- Ties a level bar to the top of an upright post in a boat's frame. Both are 15 x 15 mm slotted profile with flush side faces.
- Datum: the level bar's centreline, on the post's axis. The post's top is 7.5 mm below it.
- One M3 screw already runs down through the bar into the post. This part backs it up and keeps the faces in line.
- The slots take M3 nuts 10.5 mm long.
- Pull along the post: 125 N, a quarter of the 17 kg that hangs from the frame, times three for waves.
- A bracket slides up the same face of the post. It must be free to come within 50 mm of the datum, and this part stops it there.
- Wet, sometimes brackish. Four a year.

A flat strip across both faces is enough: it can't tilt on one bar without lifting off the other. It is laser-cut from 2 mm 5052 sheet, then tumbled and left bare, which this alloy stands in wet use.

The strip is 55 x 15 mm, as wide as the profile, so nothing sticks out. Three 3.4 mm holes lie 20 mm apart, one on the bar and two on the post. That pitch leaves room for the 10.5 mm nuts and keeps the upper post nut wholly inside its slot.

At a hole the section is 2 x (15 - 3.4) = 23 mm², so 125 N is 5.4 MPa. Friction under the two post screws is what really holds, since their nuts could slide along the slot.

The lower end lies 47.5 mm below the datum and serves as the bracket's stop.

The part in build123d (millimetres):

```python
"""Corner strip, drawn lying flat. The origin is the middle of the bar's hole, on the profile's face, 7.5 mm out from the datum; X points down the post, Z out of the face."""

from build123d import *

BAR = 15
SHEET = 2
STRIP_HOLES = (0, 20, 40)
M3_CLEAR = 3.4
Z = Vector(0, 0, 1)
CUT = Mode.SUBTRACT


def boss(at, way, d, length, mode=Mode.ADD):
    with Locations(Plane(at, z_dir=way).location):
        Cylinder(d / 2, length, align=(Align.CENTER, Align.CENTER, Align.MIN), mode=mode)


def hole(at, way, d, depth):
    boss(at, way, d, depth, CUT)


def outline(points, plane=Plane.XY):
    """A face through corners (u, v) or (u, v, radius)."""
    with BuildSketch(plane) as face:
        with BuildLine():
            Polyline(*[p[:2] for p in points], close=True)
        make_face()
        for p in points:
            if len(p) > 2:
                fillet(face.vertices().sort_by_distance((p[0], p[1], 0))[0], p[2])
    return face.sketch


def flat_piece(corners, holes, thick=SHEET):
    extrude(outline(corners), amount=thick, dir=Z)
    for u, v in holes:
        hole((u, v, 0), Z, M3_CLEAR, thick)


h, end = BAR / 2, STRIP_HOLES[-1] + BAR / 2
with BuildPart() as strip:
    flat_piece([(-h, -h, 1.5), (end, -h, 1.5), (end, h, 1.5), (-h, h, 1.5)], [(u, 0) for u in STRIP_HOLES])

result = strip.part
```
